An electrical cabinet stands on two feet on a vehicle's deck, and under each foot the deck needs a firm, threaded seat. Zero is the middle of the foot.

The foot is a 10 mm plate, 70 mm fore and aft by 126 mm across, with 17 mm holes 44 mm either side of zero. M10 screws, 25 mm long, pass through 4 mm washers and the foot. The deck below is 5 mm steel plate. The cabinet's wall stands 35 mm fore or aft of zero, and comes down to 2 mm above the deck. Someone leaning on the roof with 300 N, 660 mm above the seat, loads two seats together. Each vehicle has two cabinets; we build 40 vehicles a year.

The deck's 5 mm is too thin for an M10 thread under a prying load, so a thicker plate is welded on top of it.

Leaning gives 300 N x 660 mm = 198 N m, or 99 N m a seat. The foot tips about the pad's edge, 27 mm from the screws, so the two screws pull 3.7 kN together. A pad 12 mm thick takes the 11 mm of screw that is left below the foot, a little more than one diameter.

Across, the pad is as long as the foot, 126 mm. Fore and aft it is only 54 mm: that leaves 8 mm to the cabinet's wall for the weld bead, which a 70 mm pad would not.

It is laser-cut from S355. The two holes are tapped after welding, so that heat and spatter do not spoil the threads. By then the deck closes their lower ends: even a bottoming tap, whose lead is about two threads of 1.5 mm, would leave only 9 mm of full thread for 11 mm of screw, and the screw would jam before it clamps the foot. So the 8.5 mm core holes are first drilled on through the deck, and the tap runs right through.

CAD program (OpenSCAD, mm):

```openscad
// Cabinet pad.

$fn = 96;

FOOT = [70, 126];
FOOT_BOLT = 44;
PAD_T = 12;
eps = 0.01;

module holes(d, points, depth) {
    for (p = points)
        translate([p[0], p[1], -eps])
            cylinder(d = d, h = depth + 2 * eps);
}

module slab(size, r, z0, z1) {
    translate([0, 0, z0])
        linear_extrude(z1 - z0)
            offset(r)
                square([size[0] - 2 * r, size[1] - 2 * r], center = true);
}

module cabinet_pad() {
    difference() {
        slab([FOOT[0] - 16, FOOT[1]], 6, 0, PAD_T);
        holes(10, [[0, -FOOT_BOLT], [0, FOOT_BOLT]], PAD_T);
    }
}

cabinet_pad();
```
